Please design the fixed part of a drone motor, which holds windings and bearings on the motor pod. z = 0 is the pod's top face.

- Pod: centring bore 26.05 mm; roof 3 mm thick; four M3 x 8 screws from below on a 35 mm circle, at 45 degrees to the arm.
- Connector: 10.7 mm round, upright, 26.5 mm out along the arm.
- Bearings: two, 10 x 22 x 6 mm, at z = -2 to 4 and 18 to 24. A wave spring, 18.4 x 21.6 mm, needs 0.6 mm under the upper one, which must slide.
- Winding core: 28 mm bore, z = 5.5 to 19.5. Copper hangs 2 mm lower, outside 21.6 mm radius.
- Rotor: a 68 mm ring starts at z = 3.5; its cap is at z = 25.

The rotor lifts with up to 117 N, through the lower bearing. Peak torque is 2.5 N m. 400 a year.

Nearly everything here is concentric, and the two bearing seats must line up. So the base is turned from 6061, then drilled and tapped in a jig.

A 68 mm flange, 2.5 mm thick, lies on the pod and leaves 1 mm under the rotor's ring. A 26 mm spigot centres it. The tower, 27.96 mm across, rises to z = 24 and takes the winding core, which is bonded on.

The core rests on a step 42 mm across, just inside the hanging copper. The step also makes the metal 5.5 mm thick at the screws, so 5 mm of each M3 finds thread.

The lower bearing is pressed into a 21.99 mm seat from below. Lift pushes it up against a shoulder left by the 18.6 mm bore: 117 N on 108 mm² is about 1 MPa. The upper seat is 22.01 mm, so that bearing slides on its spring. A 10.8 mm hole beside the step takes the connector.

CAD program (build123d, mm):

```python
"""Motor base."""

import math
from build123d import *

M3 = 3
MOTOR_D, BASE_T, SPIGOT_D, SPIGOT_H, BASE_PCD, PHASE_R, PHASE_D = 68, 2.5, 26, 2.5, 35, 26.5, 10.8
SEAT_D, SEAT_Z, TOWER_D, TOWER_Z = 42, 5.5, 28, 24
BEARING = (10, 22, 6)
BEARING_SEAT = 21.99
FLOAT_SEAT = 22.01
BEARING_Z = (-2, 18)
TOWER_BORE = 18.6
PRELOAD_GAP = 0.6


def polar(r, degrees):
    return r * math.cos(math.radians(degrees)), r * math.sin(math.radians(degrees))


def turned(profile):
    """A solid of revolution about z from (radius, z) corners."""
    with BuildPart(mode=Mode.PRIVATE) as p:
        with BuildSketch(Plane.XZ):
            Polygon(*profile, align=None)
        revolve(axis=Axis.Z)
    return p.part


BASE_SCREWS = [polar(BASE_PCD / 2, a) for a in (45, 135, 225, 315)]
BASE_OUTSIDE = [(SPIGOT_D / 2 - 0.3, -SPIGOT_H), (SPIGOT_D / 2, 0.3 - SPIGOT_H), (SPIGOT_D / 2, 0), (MOTOR_D / 2, 0), (MOTOR_D / 2, BASE_T),
                (SEAT_D / 2, BASE_T), (SEAT_D / 2, SEAT_Z), (TOWER_D / 2 - 0.02, SEAT_Z), (TOWER_D / 2 - 0.02, TOWER_Z - 0.5), (TOWER_D / 2 - 0.5, TOWER_Z)]
LOWER_SEAT = [(BEARING_SEAT / 2 + 0.3, -SPIGOT_H), (BEARING_SEAT / 2, 0.3 - SPIGOT_H), (BEARING_SEAT / 2, BEARING_Z[0] + BEARING[2]), (TOWER_BORE / 2, BEARING_Z[0] + BEARING[2])]
UPPER_SEAT = [(FLOAT_SEAT / 2 + 0.3, TOWER_Z), (FLOAT_SEAT / 2, TOWER_Z - 0.3), (FLOAT_SEAT / 2, BEARING_Z[1] - PRELOAD_GAP), (TOWER_BORE / 2, BEARING_Z[1] - PRELOAD_GAP)]

with BuildPart() as p:
    add(turned([*BASE_OUTSIDE, *UPPER_SEAT, *LOWER_SEAT[::-1]]))
    with Locations(*BASE_SCREWS):
        Hole(M3 / 2)
    with Locations((PHASE_R, 0)):
        Hole(PHASE_D / 2)

result = p.part
```
